Please design the deck cover for a rescue craft's electronics bay. Origin at its centre, y forward, in mm.

It closes a 112 opening. Six M4 inserts stand on a 130 circle, the first at 90°, in a recess 145 across at its floor. Their heads hold the cover 1.6 above the deck, over a soft gasket.

On top sits a camera with an 83 flange at (0, 19). It seals with an O-ring of 66 bore, and six M2.5 x 10 screws pass through its 5 thick flange on a 77 circle, the first at 90°. Its cable goes down in the middle. A charging socket and a switch, both M16 with an O-ring under the flange, go at (±24, -36). Below hangs a 0.4 kg tray on three M3 posts at (0, 45) and (±22.5, 6).

Sun, salt water, IP67, leak test at 15 kPa. 500 a year.

Every hole in this cover could leak, so their places matter more than its strength. At 15 kPa the opening loads it with only about 150 N, or 25 N a screw.

The three holes for the tray's posts and the 16.2 mm cable hole all lie inside the camera's O-ring, so they need no seals of their own. The camera's six M2.5 threads lie outside that ring and are therefore blind. They go 6.5 mm deep and take 5 mm of screw. That sets the thickness: 8 mm leaves 1.5 mm under them.

The disc is 142 mm across, which leaves 1.5 mm to the recess wall. The camera's flange clears the head of the front M4 screw by less than 1 mm, so it can't move further forward.

ASA stands up to sun and salt. A flat disc with holes from one side is milled from sheet in one set-up, so 500 a year need no mould.

CAD program (build123d, mm):

```python
"""Bow cover. The camera's tapped holes are blind; its cable and the screws of the tray pass inside its O-ring."""

import math
from build123d import *

COVER_D = 142
COVER_THICK = 8
COVER_PCD = 130
PANEL_HOLE = 16
CLEARANCE_HOLE = {2.5: 2.9, 3: 3.4, 4: 4.5, 5: 5.5}  # ISO 273, medium
CAMERA_Y = 19
CAMERA_PCD = 77
PORT_AT, POWER_AT = (-24, -36), (24, -36)
PANEL_PLAY = 0.2
CAMERA_TAP = 6.5
TRAY_POST_PCD = 52


def ring_of(count, diameter, start=0):
    """Points spaced evenly on a circle."""
    turns = [math.radians(start + 360 * k / count) for k in range(count)]
    return [(diameter / 2 * math.cos(t), diameter / 2 * math.sin(t)) for t in turns]


COVER_SCREWS = ring_of(6, COVER_PCD, 90)
CAMERA_SCREWS = [(x, CAMERA_Y + y) for x, y in ring_of(6, CAMERA_PCD, 90)]
TRAY_POSTS = [(x, CAMERA_Y + y) for x, y in ring_of(3, TRAY_POST_PCD, 90)]
PANEL_HOLES = [PORT_AT, POWER_AT, (0, CAMERA_Y)]

with BuildPart() as cover:
    with BuildSketch():
        Circle(COVER_D / 2)
        with Locations(*COVER_SCREWS):
            Circle(CLEARANCE_HOLE[4] / 2, mode=Mode.SUBTRACT)
        with Locations(*PANEL_HOLES):
            Circle((PANEL_HOLE + PANEL_PLAY) / 2, mode=Mode.SUBTRACT)
        with Locations(*TRAY_POSTS):
            Circle(CLEARANCE_HOLE[3] / 2, mode=Mode.SUBTRACT)
    extrude(amount=COVER_THICK)
    with Locations(*((x, y, COVER_THICK) for x, y in CAMERA_SCREWS)):
        Hole(2.5 / 2, CAMERA_TAP)

result = cover.part
```
